A welding robot's first axis stands on this part. Heights are from its mounting face, positions from the upright axis. Below, four M16 bolts form a 290 mm square, and two 12 mm dowels stand at x ±158, y 105. Above, a reducer seats at 232 mm: flange 222 mm, body 182 mm reaching 24 mm lower, M10 threads on a 204 mm circle. Under it turns a 165 mm gear, from 188 to 204 mm. A motor hangs 102 mm to the left, its flange facing up at 170 mm: 132 mm square, 80 mm pilot, M8 bolts on a 145 mm circle, with a 45 mm pinion in grease. A 41 mm cable bundle enters at the rear, 80 mm up, and rises through the axis in a 55 mm tube, whose 56 mm lower end is bonded into this part and keeps the grease off the cables. The turning part above starts at 278 mm, and an M10 stop bolt on the right, 255 mm up, limits its turn. On the left, at y -200, a cover takes four M5 screws at x ±62, 48 and 162 mm up, and a box with the encoders' cells takes two at x ±42, 105 mm up; its leads enter 28 mm up. Two M8 grease plugs sit under the gear at x ±52, y 20. Tilt reaches 3,520 N m in a stop. 60 a year.

The base is a hollow tower with a gearbox in its top, a shape that sand casting gives at 60 a year with a pattern and two cores. Cast iron is stiff and damps well, and its weight sits low and does not turn with the arm.

A bell 330 mm across with walls about 9 mm thick stands on a 343 mm square foot. Near the top, where its ring is weakest, tilt stresses it with only 3,520 N m / 640,000 mm³ = 5.5 MPa, so castability sets the wall. Draft is 2 degrees, and 3 mm are left on faces to be machined.

The bell's core would leave the motor's seat open to the inside. A solid 148 mm square boss is therefore left over the motor, and a 52 mm pocket is bored in it for the pinion. Flange and pilot get an unbroken seat. The floor under the gear lies only 15 mm above that seat. M8 threads 12 mm deep need holes 17 mm deep, and the two nearest the axis would break 2 mm through the floor, so that grease creeps out along their bolts. The threads are therefore 9 mm deep and the holes 14 mm, which leaves 1 mm of iron. The bolts reach 8 mm in, so they still find full thread.

The motor stands where three of twelve reducer screws would go, so nine remain. One dowel sits in a round hole, the other in a slot that points at it, so small errors in their distance do not jam the foot.

CAD program (build123d, mm):

```python
"""Arm base."""

import functools
import math
from collections import namedtuple
from build123d import *

PITCH = {2.5: 0.45, 3: 0.5, 4: 0.7, 5: 0.8, 6: 1, 8: 1.25, 10: 1.5, 12: 1.75, 16: 2, 20: 2.5}
TAP_DRILL = {2.5: 2.05, 3: 2.5, 4: 3.3, 5: 4.2, 6: 5, 8: 6.8, 10: 8.5, 12: 10.2, 16: 14, 20: 17.5}
CLEAR = {2.5: 2.9, 3: 3.4, 4: 4.5, 5: 5.5, 6: 6.6, 8: 9, 10: 11, 12: 13.5, 16: 17.5}
DRILL_POINT = 140
LEAD_IN = 0.5
GREASE_PLUG = (8, 8)
BASE_DOWEL = (12, 40)
DOWEL_SLOT = 1.5
STOCK = 3  # left on castings for machining
DRAFT = 2
Servo = namedtuple("Servo", "stator stack air_gap windings body flange flange_t pcd screw pilot out_d out key front rear seal brake brake_t brake_pcd tie tie_pcd socket lead_way")
J1_SERVO = Servo(115, 25, 66, 10, 132, 162, 12, 145, 8, 80, 20, 34, 6, (25, 52, 15), (17, 40, 12), (25, 40, 7), 100, 30, 86, 4, 123, 20, 4)
Reducer = namedtuple("Reducer", "flange body below flange_t above case_pcd case_screw carrier out_pcd out_screw out_count bore")
J1_REDUCER = Reducer(222, 182, 24, 24, 46, 204, 10, 156, 122, 10, 8, 57)
MODULE = 1.5
J1_TEETH = 108
J1_PINION = 28
J1_CENTRES = MODULE * (J1_TEETH + J1_PINION) / 2
J1_TUBE = 55
FOOT, FOOT_T, FOOT_BOLTS = 343, 20, 290
COLLAR_D, COLLAR_Z, BELL_D = 262, 275, 330
BASE_WALL = 9
J1_SEAT, J1_MOTOR_Z, J1_GEAR_Z = 232, 170, 188
J1_BOSS, J1_POCKET = 148, (52, 39)
BASE_BOX_Y = -200
X, Y, Z = Vector(1, 0, 0), Vector(0, 1, 0), Vector(0, 0, 1)
OVER = Rot(180, 0, 0)
UP = (Align.CENTER, Align.CENTER, Align.MIN)
DOWN = (Align.CENTER, Align.CENTER, Align.MAX)
Seat = namedtuple("Seat", "floor size height fit", defaults=[False])  # a machined face or bore: a diameter or an outline, cleared from its floor up


def spot(point, way=Z):
    """A place whose z points along way."""
    return Plane(point, x_dir=Y if abs(way.X) > 0.99 else X - way * way.X, z_dir=way).location


def spots(points, way=Z):
    return [spot(point, way) for point in points]


def ring(centre, pcd, count, start=0):
    return [centre * Pos(*polar(pcd / 2, start + 360 * k / count)) for k in range(count)]


def grid(centre, xs, ys):
    return [centre * Pos(x, y) for x in xs for y in ys]


def raised(places, height):
    return [at * Pos(0, 0, height) for at in places]


def within(frames, places):
    return [frame * at for frame in (frames if isinstance(frames, list) else [frames]) for at in places]


def polar(r, angle):
    return r * math.cos(math.radians(angle)), r * math.sin(math.radians(angle))


def both(size):
    return -size, size


def outline(points):
    """A face through (x, y) or (x, y, corner radius)."""
    corners, path = [Vector(*p[:2]) for p in points], []
    for k, here in enumerate(corners):
        a, b = (corners[k - 1] - here).normalized(), (corners[(k + 1) % len(corners)] - here).normalized()
        r, angle = points[k][2] if len(points[k]) > 2 else 0, math.radians(a.get_angle(b)) / 2
        path.append((here + a * (r / math.tan(angle)), here + (a + b).normalized() * (r / math.sin(angle) - r), here + b * (r / math.tan(angle))) if r else (here,))
    arcs = [Edge.make_three_point_arc(*p) for p in path if len(p) == 3]
    lines = [Edge.make_line(p[-1], q[0]) for p, q in zip(path, path[1:] + path[:1]) if (p[-1] - q[0]).length > 1e-6]
    face = Face(Wire(arcs + lines))
    return face if face.normal_at().Z > 0 else -face


def oblong(x0, x1, y0, y1, r=0):
    return [(x0, y0, r), (x1, y0, r), (x1, y1, r), (x0, y1, r)]


def half(points):
    """The half section of a round piece about z, through (diameter, z), (diameter, z, chamfer) or (diameter, z, -radius)."""
    corners, path = [Vector(p[0] / 2, p[1]) for p in points], []
    for k, here in enumerate(corners):
        edge = points[k][2] if len(points[k]) > 2 else 0
        ends = [here + (other - here).normalized() * edge for other in (corners[k - 1], corners[(k + 1) % len(corners)])]
        path += [(end.X, end.Y) for end in ends] if edge > 0 else [(here.X, here.Y, -edge)]
    return Plane.XZ * outline(path)


def put(shape, places, mode=Mode.ADD):
    with Locations(*places):
        add(shape, mode=mode)


def post(places, d, length, mode=Mode.ADD):
    """Round bars from each place, up its z or, with a negative length, down."""
    with Locations(*places):
        Cylinder(d / 2, abs(length), align=UP if length > 0 else DOWN, mode=mode)


def drill(places, d, length):
    post(places, d, length, Mode.SUBTRACT)


def tap(places, d, depth):
    """Blind tapped holes down from each place, drilled three pitches deeper."""
    core, deep = TAP_DRILL[d], depth + 3 * PITCH[d]
    tip = deep + core / 2 / math.tan(math.radians(DRILL_POINT / 2))
    put(Solid.revolve(half([(0, 0), (d, 0), (d, -depth), (core, -depth), (core, -deep), (0, -tip)]), 360, Axis.Z), places, Mode.SUBTRACT)


def dowel_slot(first, second, d, depth):
    """The slot for the second dowel of a pair, down from its place."""
    toward = Plane(second.position, x_dir=first.position - second.position, z_dir=Plane(second).z_dir).location
    return Seat(toward * Pos(0, 0, -depth), oblong(*both((d + DOWEL_SLOT) / 2), *both(d / 2), d / 2), depth)


def machine(seats):
    """Cuts the seats; a bore that fits gets a lead-in."""
    for floor, size, height, fit in seats:
        if isinstance(size, list):
            cut = Solid.extrude(outline(size), (0, 0, height))
        else:
            mouth = [(size, height - LEAD_IN), (size + 2 * LEAD_IN, height)] if fit else [(size, height)]
            cut = Solid.revolve(half([(0, 0), (size, 0), *mouth, (0, height)]), 360, Axis.Z)
        put(cut, [floor], Mode.SUBTRACT)


def pad(plane, points, low, high, mode=Mode.ADD):
    """A cast boss of that outline at the parting, with draft to both sides."""
    for length in (low, high):
        if length:
            extrude(plane * outline(points), abs(length), dir=plane.z_dir * math.copysign(1, length), taper=DRAFT, mode=mode)


J1_MOTOR, J1_CASE = Pos(0, -J1_CENTRES, J1_MOTOR_Z), Pos(0, 0, J1_SEAT)
FOOT_HOLES = grid(Pos(), both(FOOT_BOLTS / 2), both(FOOT_BOLTS / 2))
FOOT_DOWELS = grid(Pos(), both(158), [105])
J1_CASE_HOLES = ring(Pos(), J1_REDUCER.case_pcd, 12, -30)[:9]
BASE_COVER_HOLES = spots([(x, BASE_BOX_Y, z) for x in both(62) for z in (48, 162)], -Y)
BATTERY_BOX_HOLES = spots([(x, BASE_BOX_Y, 105) for x in both(42)], -Y)
BASE_INLET = spot((BELL_D / 2 - 5, 0, 80), X)
BASE_STOP = spot((0, COLLAR_D / 2 + 1.5, COLLAR_Z - 20), Y)
J1_PLUGS = grid(Pos(0, 0, J1_MOTOR_Z) * OVER, both(52), [-20])


def servo_holes(s):
    return ring(OVER, s.pcd, 4, 45)


@functools.cache
def base_outer():
    with BuildPart() as outer:
        pad(Plane.XY.offset(-STOCK), oblong(*both(FOOT / 2), *both(FOOT / 2), 22), 0, FOOT_T + STOCK + 2)
        revolve(half([(0, 5), (BELL_D, 5), (BELL_D - 16, 196, -50), (COLLAR_D + 3, 236, -20), (COLLAR_D, COLLAR_Z + STOCK, -2), (0, COLLAR_Z + STOCK)]), Axis.Z)
        pad(Plane.XY.offset(-STOCK), oblong(-100, 100, BASE_BOX_Y - 9, -100, 18), 0, 193)
    return outer.part


@functools.cache
def base_cores():
    with BuildPart() as bell:
        revolve(half([(0, -45), (BELL_D - 2 * BASE_WALL - 20, -45), (BELL_D - 2 * BASE_WALL - 16, -STOCK), (BELL_D - 2 * BASE_WALL - 18, 14), (BELL_D - 2 * BASE_WALL - 3, 34, -10),
                      (BELL_D - 2 * BASE_WALL - 15, 186, -14), (236, 186, -6), (230, J1_MOTOR_Z - STOCK, -4), (0, J1_MOTOR_Z - STOCK)]), Axis.Z)
        pad(Plane.XY.offset(-STOCK), oblong(-88, 88, BASE_BOX_Y + 10, -60, 20), -42, J1_MOTOR_Z)
        pad(Plane(J1_MOTOR).offset(20), oblong(*both(J1_BOSS / 2), *both(J1_BOSS / 2), 8), -20 - STOCK, 0, Mode.SUBTRACT)
    with BuildPart() as well:
        revolve(half([(0, J1_GEAR_Z), (160, J1_GEAR_Z, -6), (168, J1_SEAT + STOCK), (218, J1_SEAT + STOCK, -4), (220, COLLAR_Z + STOCK), (216, COLLAR_Z + 40), (0, COLLAR_Z + 40)]), Axis.Z)
    return bell.part, well.part


FOOT_SEATS = [Seat(OVER, oblong(-190, 190, -190, 230), 2 * STOCK + 1), *(Seat(at, 32, 4) for at in raised(FOOT_HOLES, FOOT_T))]
BASE_SEATS = [
    Seat(Pos(0, 0, J1_MOTOR_Z) * OVER, 234, STOCK + 1), Seat(J1_MOTOR * OVER, oblong(-67, 67, -67, 67, 12), STOCK + 1),
    Seat(J1_MOTOR * Pos(0, 0, 4) * OVER, J1_SERVO.pilot, 4, True), Seat(Pos(0, 0, COLLAR_Z), COLLAR_D + 8, STOCK + 1), Seat(J1_CASE, J1_REDUCER.flange + 4, COLLAR_Z - J1_SEAT),
    Seat(Pos(0, 0, J1_SEAT - J1_REDUCER.below), J1_REDUCER.body, J1_REDUCER.below, True), Seat(Pos(0, 0, J1_GEAR_Z - 3), 172, 23),
    Seat(J1_MOTOR * Pos(0, 0, J1_POCKET[1]) * OVER, J1_POCKET[0], J1_POCKET[1] - 4), Seat(Pos(0, 0, J1_MOTOR_Z - 1), J1_TUBE + 1, J1_GEAR_Z - J1_MOTOR_Z - 2, True),
    Seat(spot((0, BASE_BOX_Y, 0), -Y), oblong(-114, 114, 12, 215), 10),
    Seat(BASE_INLET, 72, 8), Seat(BASE_INLET * Pos(0, 0, -22), 56, 22), dowel_slot(*(at * OVER for at in FOOT_DOWELS), BASE_DOWEL[0], FOOT_T + STOCK)]

with BuildPart() as base:
    add(base_outer())
    add(base_cores(), mode=Mode.SUBTRACT)
    machine(FOOT_SEATS + BASE_SEATS)
    drill(FOOT_HOLES, CLEAR[16], FOOT_T)
    drill(FOOT_DOWELS[:1], BASE_DOWEL[0], FOOT_T + STOCK)
    drill(raised(J1_CASE_HOLES, J1_MOTOR_Z), CLEAR[10], J1_SEAT - J1_MOTOR_Z)
    tap(within(J1_MOTOR, servo_holes(J1_SERVO)), 8, 9)  # the drill's point stays 1 below the floor under the gear
    drill(BASE_COVER_HOLES + BATTERY_BOX_HOLES, 5, -20)
    drill([spot((0, BASE_BOX_Y, 28), -Y)], 11, -20)  # for the leads of the encoders' cells
    drill([BASE_STOP], 10, -22)
    drill(J1_PLUGS, GREASE_PLUG[0], -15)

result = base.part
```
